This gear is the last in the drive of a floor robot's wheel. It turns the wheel's axle inside a closed, greased case.

- Driven by an acetal pinion: 12 teeth, module 0.7, pressure angle 20°, profile shift +0.3. Centre distance 15.75 mm.
- Reduction 2.75:1; output 80 rpm.
- Output torque 0.2 N·m in normal running; the motor driver cuts off at 0.5 N·m.
- The steel axle offers a hexagon, 5 mm across flats and 4.6 mm long.
- Room along the axle: 5.4 mm, between a neighbouring gear and the case lid. Room round it: radius 12.8 mm.
- It must run quietly in a living room.
- Yearly need: 200,000.

The reduction and the centre distance give 12 × 2.75 = 33 teeth at module 0.7. The pinion's shift of +0.3 is balanced by -0.3 here, so the centre distance stays standard. The tip radius is 12.0 mm, inside the 12.8 mm allowed.

I mould it in PA6. Nylon on acetal runs more quietly and wears less than two gears of the same plastic. The face is 4.6 mm wide, the full length of the hexagon, and leaves 0.8 mm of axial room.

At the cut-off the teeth carry 0.5 / 0.01155 = 43 N. One tooth bears this alone up to a radius of 11.6 mm, where the force has a lever of 1.03 mm on the root. With sharp corners the root is 1.11 mm thick, so its stress is 6 × 43 × 1.03 / (4.6 × 1.11²) = 47 MPa, and 19 MPa in normal running. Moist nylon yields at about 45 MPa, and the sharp corners raise the stress further: such teeth are too weak for the cut-off.

So the roots have a fillet of 0.25 mm in each corner. The weakest section is then 1.16 mm thick with a lever of 0.87 mm, and the stress is 6 × 43 × 0.87 / (4.6 × 1.16²) = 36 MPa. Nylon takes that as a rare peak; normal running then gives 15 MPa. The fillets end at a radius of 10.7 mm, below the 11.1 mm where the pinion's teeth begin to bear.

Solid plastic this thick would sink and pull the teeth out of round. Both faces are therefore cored 1.4 mm deep to a 1.8 mm web, with a rim 1.5 mm thick under the teeth. The hexagonal bore is 0.04 mm under size for a press fit, in a 9 mm hub.

CAD program (FreeCAD, mm):

```python
"""Axle gear."""

import FreeCAD as App
import Part
from FreeCAD import Vector
from math import acos, cos, hypot, pi, radians, sin, tan

PRESSURE_ANGLE, SHIFT, BACKLASH = radians(20), 0.3, 0.09
WHEEL_STAGES = [(0.5, 12, 26), (0.5, 12, 34), (0.6, 12, 36), (0.7, 12, 33)]  # 50.6 : 1
GEAR_WEB = 1.8
ROOT_FILLET = 0.25  # sharp roots would be too weak at the motor's cut-off
PRESS = 0.04
OUTER_ROW = (6.8, 11.4)
AXLE_HEX = 5


def hexagon(across_flats, z):
    radius = across_flats / 2 / cos(pi / 6)
    points = [Vector(radius * cos(i * pi / 3), radius * sin(i * pi / 3), z) for i in range(6)]
    return Part.Face(Part.makePolygon(points + points[:1]))


def rounded_corner(before, corner, after, radius):
    """Start, middle and end of the fillet arc in a corner."""
    u, v = (before - corner).normalize(), (after - corner).normalize()
    half = u.getAngle(v) / 2
    length = radius / tan(half)
    middle = corner + (u + v).normalize() * (radius / sin(half) - radius)
    return corner + u * length, middle, corner + v * length


def teeth(module, count, shift, turn=0):
    """Involute spur teeth, the first at the angle turn, with a fillet in both corners of each gap."""
    pitch = module * count / 2
    base, tip, root = pitch * cos(PRESSURE_ANGLE), pitch + module * (1 + shift), pitch - module * (1.25 - shift)

    def flank(r, k, side):
        roll = acos(min(base / r, 1))
        half = (pi / 2 + 2 * shift * tan(PRESSURE_ANGLE) - BACKLASH) / count + tan(PRESSURE_ANGLE) - PRESSURE_ANGLE - tan(roll) + roll
        angle = radians(turn + 360 * k / count) + side * half
        return Vector(r * cos(angle), r * sin(angle), 0)

    edges = []
    for k in range(count):
        rise = [flank(r, k, -1) for r in (base, (base + tip) / 2, tip)]
        fall = [flank(r, k, 1) for r in (tip, (base + tip) / 2, base)]
        a, b, end = flank(root, k, 1), flank(root, k + 1, -1), flank(base, k + 1, -1)
        first = rounded_corner(fall[2], a, b, ROOT_FILLET)
        second = rounded_corner(a, b, end, ROOT_FILLET)
        edges += [
            Part.Arc(*rise).toShape(),
            Part.LineSegment(rise[2], fall[0]).toShape(),
            Part.Arc(*fall).toShape(),
            Part.LineSegment(fall[2], first[0]).toShape(),
            Part.Arc(*first).toShape(),
            Part.LineSegment(first[2], second[0]).toShape(),
            Part.Arc(*second).toShape(),
            Part.LineSegment(second[2], end).toShape(),
        ]
    return Part.Face(Part.Wire(edges))


def wheel_teeth(stage, toward=180):
    return teeth(stage[0], stage[2], -SHIFT, toward + 180 / stage[2])


def spur(profile, z0, z1, hub):
    """A toothed wheel, cored from both faces to a web."""
    wheel = profile.translated(Vector(0, 0, z0)).extrude(Vector(0, 0, z1 - z0))
    # ring-shaped pockets between the hub and the rim under the teeth
    rim = 2 * min(hypot(v.X, v.Y) for v in profile.Vertexes) - 3
    depth = (z1 - z0 - GEAR_WEB) / 2
    for z in (z0, z1 - depth):
        ring = Part.makeCylinder(rim / 2, depth, Vector(0, 0, z))
        ring = ring.cut(Part.makeCylinder(hub / 2, depth, Vector(0, 0, z)))
        wheel = wheel.cut(ring)
    return wheel


gear = spur(wheel_teeth(WHEEL_STAGES[3]), *OUTER_ROW, 9)
gear = gear.cut(hexagon(AXLE_HEX - PRESS, OUTER_ROW[0]).extrude(Vector(0, 0, OUTER_ROW[1] - OUTER_ROW[0])))

result = gear
Part.show(result)
```
